A robot's forearm is a long box of 5 mm mild steel plate, 114 mm wide inside. It tapers toward the wrist. When the robot brakes its turn, the hanging load twists the box with about 0.7 kN m. I want the section kept square at two places, 120 and 700 mm ahead of the elbow pin.

Measured up from the flat floor inside, the roof is 220.6 mm away at the first place and 176.6 mm at the second. The floor and one side are put together first; the other side and the roof follow and close the box for good. One drawing should serve both places. That makes 120 a year. Mass matters, since the arm lifts it at every cycle.

The twist is small for the box: 700,000 / (2 x 119 x 180) is about 16 N/mm of shear flow, or 3 MPa in 5 mm walls. The rib only has to stop the section leaning over, so a flat plate welded to the floor and the first side will do. After that nobody can reach inside.

It is laser-cut from 5 mm S235, the same plate as the walls. The width is the full 114 mm, which also spaces the second side while the box is closed. The height is 176 mm, so it just passes under the roof at the narrower place. At the other it stops about 45 mm short, which is the price of having one part.

A slot of 106 x 50 mm in the middle takes out 0.19 kg and leaves a 0.6 kg rib with at least 32 mm of plate on every side.

The part in FreeCAD (millimetres):

```python
"""Forearm rib: x up from the box's floor, y across the box, z toward the wrist.

The forearm's own sizes are taken from the elbow pin, x toward the wrist and y up.
"""

from math import asin, atan2, hypot, tan
import FreeCAD as App
import Part
from FreeCAD import Vector

FOREARM = 1410
RATIO = 5
TAIL = FOREARM / RATIO
FOREARM_W = 124
FOREARM_T = 5
FOREARM_R = 62
FOREARM_BACK = ((-TAIL - FOREARM_R, 56), (-70, 170), (215, 168))
FOREARM_RIBS = (120, 700)
KNUCKLE = FOREARM_BACK[-1]
BACK_SLOPE = atan2(KNUCKLE[1], FOREARM - KNUCKLE[0]) - asin(FOREARM_R / hypot(KNUCKLE[1], FOREARM - KNUCKLE[0]))
FOREARM_INSIDE = FOREARM_W - 2 * FOREARM_T


def on_back(x):
    return x, KNUCKLE[1] - (x - KNUCKLE[0]) * tan(BACK_SLOPE)


def slot_face(center, length, width):
    """A round-ended slot along x, length overall."""
    r = width / 2
    x1 = center.x - length / 2 + r
    x2 = center.x + length / 2 - r
    y = center.y
    edges = [
        Part.LineSegment(Vector(x1, y - r, 0), Vector(x2, y - r, 0)).toShape(),
        Part.Arc(Vector(x2, y - r, 0), Vector(x2 + r, y, 0), Vector(x2, y + r, 0)).toShape(),
        Part.LineSegment(Vector(x2, y + r, 0), Vector(x1, y + r, 0)).toShape(),
        Part.Arc(Vector(x1, y + r, 0), Vector(x1 - r, y, 0), Vector(x1, y - r, 0)).toShape(),
    ]
    return Part.Face(Part.Wire(edges))


high = round(on_back(FOREARM_RIBS[-1] + FOREARM_T)[1]) + FOREARM_R - 2 * FOREARM_T - 1
rib = Part.makeBox(high, FOREARM_INSIDE, FOREARM_T, Vector(0, -FOREARM_INSIDE / 2, 0))
slot = slot_face(Vector(high / 2, 0, 0), high - 70, 50).extrude(Vector(0, 0, FOREARM_T))
rib = rib.cut(slot)

result = rib
Part.show(result)
```
